- Job: close the front of a busbar adapter, back up its contact springs and guide a height-adjustable device rail.
- Datum: x from the middle, y rearward from the plane that the rail rests on, z up from the lower end.
- Springs: 8 mm across, 1.2 mm wire, 12.5 mm long, at x -14, 0, 14 and z 160.5, 100.5, 40.5. Their rear ends stand at y 23.1; each pushes forward with 54 N.
- Rail: side skirts start at x ±23.2; lips reach in to x ±22 at y 6.1 to 7.8. A 2.5 mm screw enters 6.8 mm at x ±20; settings need holes 5 mm apart.
- Accessories: a device stop has three 1.9 mm pegs for the screw holes and snaps into a lip groove; a tab on the left rib has three 1.5 mm pegs, pressed into side holes at y 3. Both have their pegs 5 mm apart.
- Rear housing: floor at y 22.5, to snap into; partitions 1.6 mm thick at x ±7, front edges at y 10 up to z 180.5 and at y 2.2 above, notched to y 13.3 for accessory bosses at z 4.3 to 11.3 and, at x -7 only, at z 122.3 to 129.3 and 132.3 to 139.3. Three 3 mm screws come from the rear at the springs' x, z 128, 68, 8, and end at y 11.
- Copper strips, front faces at y 20, must rock about z 181.5. Their leads, 6.5 mm thick, leave forward at x -13, 0, 13, z 194.7. The cover must clamp each against a housing rib above it, whose underside passes y 4.5, z 196.6 and rises forward at 12°.
- 200 N forward pull on the rail; 690 V; up to 55 °C; V0.
- Yearly need: 30,000.

Three springs push this part forward with 162 N all its life, so it needs stiffness and little creep. PA6-GF30 V0 gives both and insulates. It is injection moulded, with two slides for grooves, side holes and hooks.

Two ribs, 6 mm wide at 40 mm centres, carry the rail. A groove in each outer flank, from y 5.8 to 8, takes the lips. Pilot holes of 2 mm, 7.5 mm deep, repeat every 5 mm and also core the ribs.

Each spring sits on a flat pad. A 5.7 mm peg grips its 5.6 mm bore, so the springs stay on while the cover is fitted.

Eight hooks with 0.9 mm barbs snap behind the housing's floor. Screw bosses 6.6 mm across share the lasting load. They are blind, which keeps the screws away from the front.

Ribs 6 mm deep overlap the partitions and lengthen the creepage path. One more rib in each lane holds its strip down at z 181.5. Troughs above it take the leads.

CAD program (CadQuery, mm):

```python
"""Cover."""

import math

import cadquery as cq

SIDES = (-1, 1)
DRAFT, WALL, PLAY = 0.5, 2, 0.2
LENGTH = 200
HALF = 27
DECK, BACK = 8, 24.5  # the recessed front, and the face that lies on the bars
RIM = DECK + WALL
FLOOR = BACK - WALL
CEILING = LENGTH - WALL
ROOM = 19.8  # half width of the room for the conductors
SEAM_Z, HEAD_Z, BROW_Z = 127, 165, (170, 177.5)
RIB_IN, RIB_OUT, RIB_X = 17, 23, 20
GROOVE_X, GROOVE_Y = 21.8, 5.8
PITCH, HOLES, PILOT_D, PILOT_DEPTH, SIDE_HOLE_D, SIDE_HOLE_Y = 5, 33, 2, 7.5, 1.4, 3
BLIND_HOLES = ((-9.5, 136.3), (-9.5, 126.3), (-5.5, 8.3), (5.5, 8.3))  # x, z
EJECTOR_X, EJECTOR_ZS, EJECTOR_D = 12, range(8, 164, 31), 4.5
HOOKS = ((24.1, 36, 10), (24.1, 78, 10), (24.1, 102, 12), (18.6, 193.8, 7))  # the cover's snaps: x, z, width
HOOK_T, HOOK_TIP, HOOK_LEAN, BARB = 1.6, 1.3, 0.8, 0.9
EXITS, EXIT_Z, EXIT_D, LEAD_D = (-13, 0, 13), 194.7, 8.2, 6.5
CLAMP_AT, CLAMP_ANGLE, CLAMP_GAP, CLAMP_HALF = cq.Vector(0, 4.5, 193.6), 12, 5.8, 2.5  # each lead is clamped between cover and base
CLAMP_WAY = cq.Vector(0, -math.cos(math.radians(CLAMP_ANGLE)), math.sin(math.radians(CLAMP_ANGLE)))
CLAMP_UP = cq.Vector(0, math.sin(math.radians(CLAMP_ANGLE)), math.cos(math.radians(CLAMP_ANGLE)))
BAR_PITCH = 60
FIRST_BAR = 166.5
LANE = 14
POLES = [((k - 1) * LANE, FIRST_BAR - k * BAR_PITCH) for k in range(3)]  # x, and the bar's upper edge
BAR_PLAY = 0.4
STRIP_T = 2.5
CONTACT_DROP = 6
PROUD = 1.2
LIFT = 1.5
CONTACTS = [(x, 0, z - CONTACT_DROP) for x, z in POLES]
TAIL_Z = -17
ROCK_Z = 181.5
TILTS = [(PROUD - BAR_PLAY) / (ROCK_Z - z) for _, _, z in CONTACTS]  # slope of each contact at rest; it lies flat on its bar
COIL_D, COIL_WIRE, COIL_LENGTH, COIL_GRIP = 8, 1.2, 12.5, 0.1
COIL_SEATS = [(x, BACK + PROUD - STRIP_T - tilt * COIL_D / 2 - COIL_LENGTH, z) for (x, _, z), tilt in zip(CONTACTS, TILTS)]
TIE_D = 3
TIE_DROP = 32.5
TIE_SEAT = 21
BOSS_D = 6.6
TIES = [(x, TIE_SEAT, z - TIE_DROP) for x, _, z in CONTACTS]


def block(xs, zs, y0, y1):
    """A pad or pocket that spans xs and zs at y0 and narrows toward y1."""
    return (
        cq.Workplane("XZ", origin=(sum(xs) / 2, y0, sum(zs) / 2))
        .rect(abs(xs[1] - xs[0]), abs(zs[1] - zs[0]))
        .extrude(y0 - y1, taper=DRAFT)
    )


def profile(points):
    """An outline of (y, z) points, extruded over the whole width."""
    return cq.Workplane("YZ").polyline(points).close().extrude(HALF, both=True)


def pins(places, way, d, taper=0):
    """Round pegs or holes from each place, along the vector way."""
    way = cq.Vector(way)
    end = d / 2 - way.Length * math.tan(math.radians(taper))
    solids = []
    for place in places:
        if taper:
            solids.append(cq.Solid.makeCone(d / 2, end, way.Length, cq.Vector(place), way))
        else:
            solids.append(cq.Solid.makeCylinder(d / 2, way.Length, cq.Vector(place), way))
    return cq.Workplane().newObject(solids)


def trough(x, width, z, top, y0, y1, angle=DRAFT):
    """A U-shaped pad or pocket, round below z, that narrows from y0 toward y1."""
    return (
        cq.Workplane("XZ", origin=(x, y0, 0))
        .moveTo(-width / 2, top)
        .lineTo(-width / 2, z)
        .threePointArc((0, z - width / 2), (width / 2, z))
        .lineTo(width / 2, top)
        .close()
        .extrude(y0 - y1, taper=angle)
    )


top, neck, rib_end = CEILING - 0.4, ROOM - 0.4, HEAD_Z - 0.3
hollow = HOOKS[-1][0] - HOOK_T
cover = (
    block((-neck, neck), (0.1, top), RIM, 0)
    .union(block((-RIB_OUT, RIB_OUT), (0.1, rib_end), RIM, 0))
    .union(block((-HALF + 0.1, HALF - 0.1), (0.1, SEAM_Z - 0.4), RIM, DECK))
)

# Recessed front between the ribs, under a sloping brow
rib_front = RIB_IN + DECK * math.tan(math.radians(DRAFT))
recess = (
    cq.Workplane("XY", origin=(0, 0, -1))
    .polyline([(-rib_front, 0), (rib_front, 0), (RIB_IN, DECK), (-RIB_IN, DECK)])
    .close()
    .extrude(LENGTH + 1)
    .cut(profile([(DECK, BROW_Z[0]), (DECK, LENGTH + 1), (0, LENGTH + 1), (0, BROW_Z[1])]))
)
cover = cover.cut(recess)

# Hollow head
head = block((-hollow, hollow), (BROW_Z[0], LENGTH), RIM, WALL).cut(
    profile([(RIM, BROW_Z[0] + 1), (WALL, BROW_Z[1] + 1), (WALL, BROW_Z[0]), (RIM, BROW_Z[0])])
)
cover = cover.cut(head)

# The leads are laid into troughs that are open upward; a ramp in each presses its lead on the base's rib
mouth = CLAMP_AT.y + CLAMP_HALF + 1
for x in EXITS:
    ramp = CLAMP_AT + cq.Vector(x, 0, 0) + CLAMP_UP * ((LEAD_D - PLAY - CLAMP_GAP) / 2) - CLAMP_WAY * 5
    cover = (
        cover.union(trough(x, LEAD_D + 3.2, CLAMP_AT.z - 0.4, top - 0.2, WALL, mouth))
        .cut(trough(x, LEAD_D + 0.1, EXIT_Z - PLAY, LENGTH, RIM, 0))
        .cut(trough(x, LEAD_D + 1.3, CLAMP_AT.z, LENGTH, mouth, mouth - 1.2, 30))
        .cut(pins([ramp], CLAMP_WAY * 8, LEAD_D - PLAY))
    )
cover = cover.cut(pins([(x, 0, EXIT_Z) for x in EXITS], (0, WALL, 0), EXIT_D, taper=28))

# Ribs: a groove for the rail's lips, screw holes in front, accessory holes outside
holes = [(side * RIB_X, 0, PITCH * (k + 0.5)) for side in SIDES for k in range(HOLES)]
cover = cover.cut(pins(holes, (0, PILOT_DEPTH, 0), PILOT_D))
cover = cover.cut(pins(holes, (0, 1.2, 0), 2.9, taper=25))
flare = (HALF - GROOVE_X) * math.tan(math.radians(DRAFT))
for side in SIDES:
    groove = (
        cq.Workplane("YZ", origin=(side * HALF, (GROOVE_Y + DECK) / 2, HEAD_Z / 2))
        .rect(DECK - GROOVE_Y + 2 * flare, HEAD_Z + 2 * flare)
        .extrude(-side * (HALF - GROOVE_X), taper=DRAFT)
    )
    holes = [(side * RIB_OUT, SIDE_HOLE_Y, PITCH * k) for k in range(1, HOLES)]
    cover = (
        cover.cut(groove)
        .cut(pins(holes, (-side * 0.5, 0, 0), 2.8))
        .cut(pins(holes, (-side * 3.5, 0, 0), SIDE_HOLE_D))
    )
corner = (
    cq.Workplane("XZ")
    .polyline([(-RIB_OUT, 0), (1.8 - RIB_OUT, 0), (-RIB_OUT, 1.8)])
    .close()
    .extrude(-GROOVE_Y)
)
cover = cover.cut(corner)

# Blind holes and notches for accessories
cover = cover.union(pins([(x, RIM, z) for x, z in BLIND_HOLES], (0, 3, 0), 5.2, taper=1))
cover = cover.cut(pins([(x, DECK, z) for x, z in BLIND_HOLES], (0, 3.8, 0), 2.6, taper=1))
for side in SIDES:
    cover = cover.cut(block((side * 6.3, side * 12.8), (-1, 3.3), DECK, RIM))
cover = cover.cut(block((-7, 7), (-1, 2), DECK, RIM))
cover = cover.cut(pins([(side * EJECTOR_X, DECK, z) for side in SIDES for z in EJECTOR_ZS], (0, 0.1, 0), EJECTOR_D))  # pin marks

# Ribs that stiffen the deck and overlap the partitions, and bosses for the screws
for side in SIDES:
    cover = cover.union(block((side * (LANE / 2 - 2.2), side * (LANE / 2 - 0.9)), (14, BROW_Z[0]), RIM, RIM + 6))
for z in [15 + 25 * k for k in range(7)]:
    cover = cover.union(block((1.5 - LANE / 2, LANE / 2 - 1.5), (z, z + 1.2), RIM, RIM + 3))
bosses = [(x, RIM, z) for x, _, z in TIES]
cover = cover.union(pins(bosses, (0, TIE_SEAT - WALL - RIM, 0), BOSS_D, taper=DRAFT))
cover = cover.cut(pins(bosses, (0, TIE_SEAT - WALL - RIM, 0), 0.8 * TIE_D, taper=-DRAFT))

# Flat spring seats with pegs that grip the end coil, hold-downs and lift stops
for x, y, z in COIL_SEATS:
    bore = COIL_D - 2 * COIL_WIRE
    stop = z + TAIL_Z + 1
    cover = (
        cover.union(block((x - 5.2, x + 5.2), (z - 5.2, z + 5.2), RIM, y))
        .union(pins([(x, y, z)], (0, 1.5, 0), bore + COIL_GRIP))
        .union(pins([(x, y + 1.5, z)], (0, 3.5, 0), bore + COIL_GRIP, taper=8))
        .cut(pins([(x, y + 5, z)], (0, RIM - y - 5, 0), 2.8, taper=1))
        .union(block((x - 4, x + 4), (ROCK_Z - 2.2, ROCK_Z), WALL, FLOOR - STRIP_T - 0.3))
        .union(block((x - 5.2, x + 5.2), (stop, stop + 1.4), RIM, FLOOR - STRIP_T - LIFT * (ROCK_Z - stop) / (ROCK_Z - z)))
    )

# Snap hooks; the thick root stands under the barb, so that a pull hardly bends them
catch, tip = FLOOR + 0.1, BACK - 0.1
outline = ((HOOK_LEAN, RIM), (0, FLOOR - WALL), (0, catch), (BARB, catch), (BARB - 0.05, catch + 0.4), (-0.1, tip), (-HOOK_TIP, tip), (-HOOK_T, RIM))
for x, z, width in HOOKS:
    for side in SIDES:
        hook = (
            cq.Workplane("XY", origin=(0, 0, z))
            .polyline([(side * (x + u), y) for u, y in outline])
            .close()
            .extrude(width / 2, both=True)
        )
        cover = cover.union(hook)

result = cover
```
